Nine lines climb the rear face of a gantry post and need covering where people and forklifts pass. The post face is 250 mm wide and flat. The lines are 6 to 12 mm thick, side by side at 16 mm pitch, centred on the post, with their axes 22 mm off its face. They join the face below 1,200 mm above the floor and bend away above 1,900 mm, so the cover must stay between those heights. Some are fitted with 28 mm plugs, which have to pass through. Apart from knocks there is no load. Dusty indoor hall; 30 a year.

A closed tube isn't needed, because the post itself can be the fourth side. I fold a channel from 2 mm DC01, laser cut, and weld its open side against the post.

Nine lines at 16 mm pitch span 128 mm between the outer axes, or about 140 mm over the lines. The channel is 160 mm wide outside and 156 inside, so there is room at both edges. It stands 40 mm off the post, 38 clear, which lets a 28 mm plug through.

The length is 600 mm. It ends where the lines bend away, and leaves 100 mm free below, where they turn onto the post. Both ends stay open, so a line can be replaced by pulling it through. Two folds make the whole shape.

The model, in build123d:

```python
"""Cable duct, upright as fitted: z = 0 is its lower end, 1,300 mm above the floor; y = 0 is its outside, and the edges at y = 40 meet the post."""

from build123d import *

DUCT = (160, 40)
DUCT_L = 600
DUCT_T = 2
BEND_R = 2


def bent_section(points, thickness, radius):
    """Sheet whose outside runs through the points, turning left at each."""
    with BuildSketch() as section:
        with BuildLine():
            FilletPolyline(*points, radius=radius + thickness)
            offset(amount=thickness, side=Side.LEFT)
        make_face()
    return section.sketch


def channel(width, height):
    return [(-width / 2, height), (-width / 2, 0), (width / 2, 0), (width / 2, height)]


DUCT_LINE = channel(*DUCT)

with BuildPart() as part:
    extrude(bent_section(DUCT_LINE, DUCT_T, BEND_R), amount=DUCT_L)

result = part.part
```
